Each of a robot's three drives has a 152.4 mm ball with driving rollers above it. This part surrounds the ball's upper half and carries the roller frame.

Heights are from the floor, positions from the ball's vertical axis; the ball's centre is at 76.2.

- Below: four guide blocks with tops at 98, centred 87.4 out at 45, 135, 225 and 315 degrees. Each has M5 screws ±27 across, put in from above, and 3 mm dowels ±20 across.
- Above: two upright plates, 12 thick, standing at 142 on x = ±47. Each takes M6 screws from below at y = ±50, and 4 mm dowels at y = ±40 that stay in this part.
- The ball's top reaches 152.4, between the plates. The ball sinks up to 1.2 mm and also shifts sideways: keep 3 mm off it.
- Load: the roller frame pulls up with 340 N, the robot's weight on one ball; 200 N sideways at peak drive.
- 300 a year.

The ball makes this a round part, so it is turned from 6061-T6 and then drilled. It is a short pot, 44 mm high: a flange 8 mm thick and 200 mm across sits on the guide blocks, a 6 mm wall rises from it, and a 12 mm lid carries the uprights.

The lid is open in the middle, 112 mm across, for the ball's crown. A square lower edge there would come within 1.5 mm of the ball, too little once it sinks and shifts. A 2.5 mm chamfer brings the gap to 3.2 mm and leaves the top face whole under the plates.

The M6 heads lie inside the pot, between the chamfer and the wall's 78 mm inner radius. The upright dowels have 4 mm holes for a press fit, so that they stay here when a plate is lifted off. The flange's 5.5 mm holes pass the M5 screws, whose heads clear the wall.

The model, in FreeCAD:

```python
"""Ball housing."""

import math

import FreeCAD as App
import Part
from FreeCAD import Vector

BALL_R = 76.2
UPRIGHT_X = 41
UPRIGHT_T = 12
UPRIGHT_SCREW_Y = 50
UPRIGHT_DOWEL_Y = 40
UPRIGHT_MID = UPRIGHT_X + UPRIGHT_T / 2
HOUSING_Z, HOUSING_FLANGE, HOUSING_TOP, HOUSING_LID = 98, 8, 142, 12
LID_CHAMFER = 2.5
BUSHING_D = 22
FORK_SCREW = 27
FORK_DOWEL = 20
BUSHING_R = BALL_R + 0.2 + BUSHING_D / 2
FORK_TURNS = (45, 135, 225, 315)
CLEAR = {3: 3.4, 4: 4.5, 5: 5.5, 6: 6.6, 8: 8.5}


def grid(dx, dy, x=0, y=0):
    return [(x + i * dx / 2, y + j * dy / 2) for i in (-1, 1) for j in (-1, 1)]


def rounded(points):
    """A face in the XZ plane through points (x, z) or (x, z, corner radius)."""
    corners = [Vector(p[0], 0, p[1]) for p in points]
    bends = []
    for i, p in enumerate(points):
        corner = corners[i]
        if len(p) == 2:
            bends.append([corner])
            continue
        r = p[2]
        back = (corners[i - 1] - corner).normalize()
        ahead = (corners[(i + 1) % len(corners)] - corner).normalize()
        half = back.getAngle(ahead) / 2
        start = corner + back * (r / math.tan(half))
        middle = corner + (back + ahead).normalize() * (r / math.sin(half) - r)
        end = corner + ahead * (r / math.tan(half))
        bends.append([start, middle, end])
    edges = []
    for i, bend in enumerate(bends):
        edges.append(Part.LineSegment(bends[i - 1][-1], bend[0]).toShape())
        if len(bend) == 3:
            edges.append(Part.Arc(*bend).toShape())
    return Part.Face(Part.Wire(edges))


def turned(points):
    """A section of points (r, z) or (r, z, corner radius), revolved about z."""
    return rounded(points).revolve(Vector(0, 0, 0), Vector(0, 0, 1), 360)


def drilled(points, z, d, depth):
    """Tools for holes of diameter d, from z down."""
    return [Part.makeCylinder(d / 2, depth, Vector(x, y, z - depth)) for x, y in points]


FORK_BOLTS, FORK_DOWELS = (
    [tuple(App.Rotation(Vector(0, 0, 1), turn).multVec(Vector(BUSHING_R, side * y, 0)))[:2]
     for turn in FORK_TURNS for side in (-1, 1)]
    for y in (FORK_SCREW, FORK_DOWEL))
UPRIGHT_BOLTS, UPRIGHT_DOWELS = grid(2 * UPRIGHT_MID, 2 * UPRIGHT_SCREW_Y), grid(2 * UPRIGHT_MID, 2 * UPRIGHT_DOWEL_Y)

flange, under, mouth = HOUSING_Z + HOUSING_FLANGE, HOUSING_TOP - HOUSING_LID, 56
housing = turned([(78, HOUSING_Z), (100, HOUSING_Z), (100, flange), (84, flange, 1), (84, HOUSING_TOP - 1), (83, HOUSING_TOP),
                  (mouth, HOUSING_TOP), (mouth, under + LID_CHAMFER), (mouth + LID_CHAMFER, under), (78, under, 1)])
holes = drilled(FORK_BOLTS, flange, CLEAR[5], HOUSING_FLANGE)
holes += drilled(FORK_DOWELS, flange, 3, HOUSING_FLANGE)
holes += drilled(UPRIGHT_BOLTS, HOUSING_TOP, CLEAR[6], HOUSING_LID)
holes += drilled(UPRIGHT_DOWELS, HOUSING_TOP, 4, HOUSING_LID)

result = housing.cut(holes)
Part.show(result)
```
